Please design the pivot pin that keeps a small plastic vane on a pool cleaner's pump casing. Distances are along the hinge from the head's axis.

The casing's journal ends at 94.5 mm and has a 3.96 mm hole, open down to 78 mm. The pin must hold there for good, without glue. The vane turns on the journal and on the pin; beyond the journal its bore is 5.3 mm, and its outer face is at 105 mm.

The vane must never be pinched, however hard the pin is driven in, because it is moved by only a few mN·m. Its side load is 0.3 N. The pin may stand out to 108 mm. It lives in chlorinated water, and we use 20,000 a year.

The vane must stay free however the pin is driven, so the pin stops on its own shoulder. A 4 mm tail goes into the journal and a 5 mm shank bears on the journal's end. The shank is 10.7 mm long, which puts the head's underside at 94.5 + 10.7 = 105.2 mm and always leaves the vane 0.2 mm of end play.

The shank also carries the vane's outer end, with 0.3 mm of clearance in its 5.3 mm bore. The head is 7.6 mm across, so it covers the bore, and 1.5 mm thick.

The tail reaches 15.3 mm into the plastic, with a chamfered tip to start it. A knurl rolled on it gives the lasting grip.

Cold heading suits this shape: the tail is extruded from 4.9 mm wire and the head upset, with no chips. The material is 316 stainless, for the chlorine.

CAD program (CadQuery, mm):

```python
"""Vane pin. z = 0 is the underside of its head, 105.2 mm from the pump head's axis; the tail points down, towards that axis.

The knurl on the tail is not drawn.
"""

import cadquery as cq

VANE_OUT = 105
VANE_PIN = 4
VANE_PIN_L = 26
VANE_SHANK, JOURNAL_END, VANE_PLAY = 5, 94.5, 0.2  # the pin's shoulder stops on the journal and leaves the vane its play

SHANK_L = VANE_OUT + VANE_PLAY - JOURNAL_END
VANE_PIN_PROFILE = [(0, -VANE_PIN_L), (VANE_PIN / 2 - 0.3, -VANE_PIN_L), (VANE_PIN / 2, 0.5 - VANE_PIN_L), (VANE_PIN / 2, -SHANK_L),
                    (VANE_SHANK / 2, -SHANK_L), (VANE_SHANK / 2, 0), (3.8, 0), (3.8, 1.15), (3.45, 1.5), (0, 1.5)]

# A profile of (radius, height) revolved about z.
pin = cq.Workplane("XZ").polyline(VANE_PIN_PROFILE).close().revolve(360, (0, 0), (0, 1))

result = pin
```
